A small quadcopter is switched on and off by a thumb on its top cover. This part passes the push to a switch on the circuit board below. Heights are from the board's top face.

- The switch has a round plunger, 3.5 mm in diameter, ending at 13.0 mm. It moves 0.25 mm and trips at about 1.6 N.
- The cover has an upright round bore of 9.1 mm, in line with the plunger. It runs from 19.0 mm up to the outer skin at about 22.9 mm.
- The bore's lower end is a collar, 11.5 mm across outside.
- The part is set in place from above before the cover goes on. Afterwards it must stay in when the aircraft is upside down.
- It must never hold the switch pressed.
- Dry use; 100,000 a year.

The part has to be loose enough never to press the switch, yet unable to fall out. I mould it in ABS as one round piece, so it can go in at any angle.

The head is 8.7 mm across, about 0.2 mm clear of the bore all round, and stands 0.3 mm above the skin. Its top is dished by 0.2 mm so that the thumb finds it. Below, a flange of 10.5 mm is too wide for the bore and stays 0.5 mm under the collar, so the cover never pushes on the switch.

The stem is as wide as the head. Two crossed ribs inside it stand on the plunger, and are notched 4.0 mm wide and 2 mm deep to make a socket for it. Upside down the button drops by 0.5 mm, and the socket still covers the plunger by 1.5 mm. A core of 6.3 mm runs on up the middle to 1.2 mm below the dish, because a solid head would sink. A narrow core isn't enough: one of 2.4 mm leaves the head 3.1 mm thick round it, against 1.2 mm over it, and its top can sink in a ring. This one leaves walls of 1.2 mm, which draft thins to 1.0 mm at the stem's end. The ribs are 0.7 mm thick at the head, under 0.6 of its 1.2 mm, so they hardly mark the dish above them. The tool parts under the flange.

The model, in CadQuery:

```python
"""Power button. Along z from the end of its stem, which stands loosely on the switch's plunger; its flange keeps it in the cover.
z = 0 is 11.0 above the board's top. BUTTON_TOP, COLLAR_Z, BUTTON_FOOT, BOARD_Z and BOARD_TOP count from the aircraft's own zero, 29.0 under the board's top; PLUNGER_TOP counts from the board's top."""

import cadquery as cq

THIN = 1.0  # thickness of the flange
WALL, RIB_T = 1.2, 0.7  # head and stem; the ribs in them, where they meet the head
BUTTON_D = 8.7
BUTTON_TOP = 52.2
COLLAR_Z, BUTTON_FOOT, BUTTON_PLAY = 48.0, 40.0, 0.5
BOARD_Z, BOARD_T = 28.0, 1.0
BOARD_TOP = BOARD_Z + BOARD_T
PLUNGER_D = 3.5
PLUNGER_TOP = 13.0

top, flange, r = BUTTON_TOP - BUTTON_FOOT, COLLAR_Z - BUTTON_PLAY - BUTTON_FOOT, BUTTON_D / 2
socket, depth = PLUNGER_D / 2 + 0.25, BOARD_TOP + PLUNGER_TOP - BUTTON_FOOT
core, ceiling = r - WALL, top - 0.2 - WALL
button = (
    cq.Workplane("XZ")
    .polyline([(0, ceiling), (core, ceiling), (core + 0.1, 0), (r - 0.08, 0), (r, flange - THIN), (r + 0.9, flange - THIN),
               (r + 0.9, flange), (r, flange), (r - 0.06, top), (r - 1.2, top), (r - 1.5, top - 0.2), (0, top - 0.2)])
    .close()
    .revolve(360, (0, 0, 0), (0, 1, 0))
    .faces(">Z").edges(cq.selectors.RadiusNthSelector(-1)).fillet(0.5)
)
# two crossed ribs, thinner toward the stem's end, and in them the socket for the plunger
for plane in ("XZ", "YZ"):
    rib = (
        cq.Workplane(plane)
        .polyline([(-RIB_T / 2, ceiling + 0.3), (RIB_T / 2, ceiling + 0.3), (RIB_T / 2 - 0.1, 0), (0.1 - RIB_T / 2, 0)])
        .close()
        .extrude(core + 0.3, both=True)
    )
    button = button.union(rib)
plunger_socket = (
    cq.Workplane("XZ")
    .polyline([(0, 0), (socket + 0.3, 0), (socket, 0.3), (socket, depth), (0, depth)])
    .close()
    .revolve(360, (0, 0, 0), (0, 1, 0))
)

result = button.cut(plunger_socket)
```
